A diver sets the camera's mode dial from outside an underwater housing. Before the camera is loaded, the same control is pulled out 4 mm to make room. Design the knob; we need 400 a year.

- Shaft: 4.95 mm in diameter, standing 13.8 mm above the face of its gland when pushed home. A flat, 0.5 mm deep and 5.5 mm long, is centred 9.4 mm above that face.
- Gland: a 15 mm hexagon with a flat top, which is the datum. The knob is the shaft's inward stop and must meet this face.
- At 60 m, water pushes the shaft inward with 12 N.
- Fingers in gloves turn it and pull it, with up to 25 N.
- Seawater, rinsed after use.

This is a round piece that must grip in gloves and survive seawater, so it is turned from 6061 bar, knurled and anodised black. The grip is 18 mm in diameter and 14 mm long. It stands on a neck 13 mm wide and 2.5 mm high, so fingertips find an edge under the grip when they pull.

The neck's end bears on the gland. For that the bore must not bottom first: it is 14.6 mm deep, 0.8 mm more than the shaft reaches. It is blind, with 1.9 mm of metal left over it. Reamed to 5 mm, it leaves 0.05 mm on the shaft.

An M4 set screw enters 9.5 mm up, within the flat, and carries both the turning and the pull. The top edge has a 0.7 mm chamfer.

The part in FreeCAD (millimetres):

```python
"""Mode knob."""

import FreeCAD as App
import Part
from FreeCAD import Vector

GLAND_H = 6.2
GLAND_L = 16
BORE_D = 5
SHAFT_L = 50
PULLS = [8, 8, 9, 4, 4, 0.1]  # how far each control lifts clear of the camera
DECK_GLAND_L = 12  # another control's gland; the mode dial's is GLAND_L long
GLAND_LENGTHS = [GLAND_L] * 3 + [DECK_GLAND_L] + [GLAND_L] * 2
HUB_L = 10
MODE_KNOB = (18, 16.5, 2.5, 4)
KNOB_SET_Z = [5, 5, 5, 13.5, 9.5, 12.7]


def knob_bore(k):
    return SHAFT_L - HUB_L - PULLS[k] - GLAND_LENGTHS[k] - GLAND_H + 0.8


d, length, neck, k = MODE_KNOB

knob = Part.makeCylinder(d / 2, length - neck, Vector(0, 0, neck))
top_edges = [e for e in knob.Edges if e.CenterOfMass.z > length - 0.01]
knob = knob.makeChamfer(0.7, top_edges)
knob = knob.fuse(Part.makeCylinder(13 / 2, neck))
knob = knob.cut(Part.makeCylinder(BORE_D / 2, knob_bore(k)))

set_screw = Part.makeCylinder(4 / 2, d, Vector(0, 0, KNOB_SET_Z[k]), Vector(1, 0, 0))

result = knob.cut(set_screw)
Part.show(result)
```
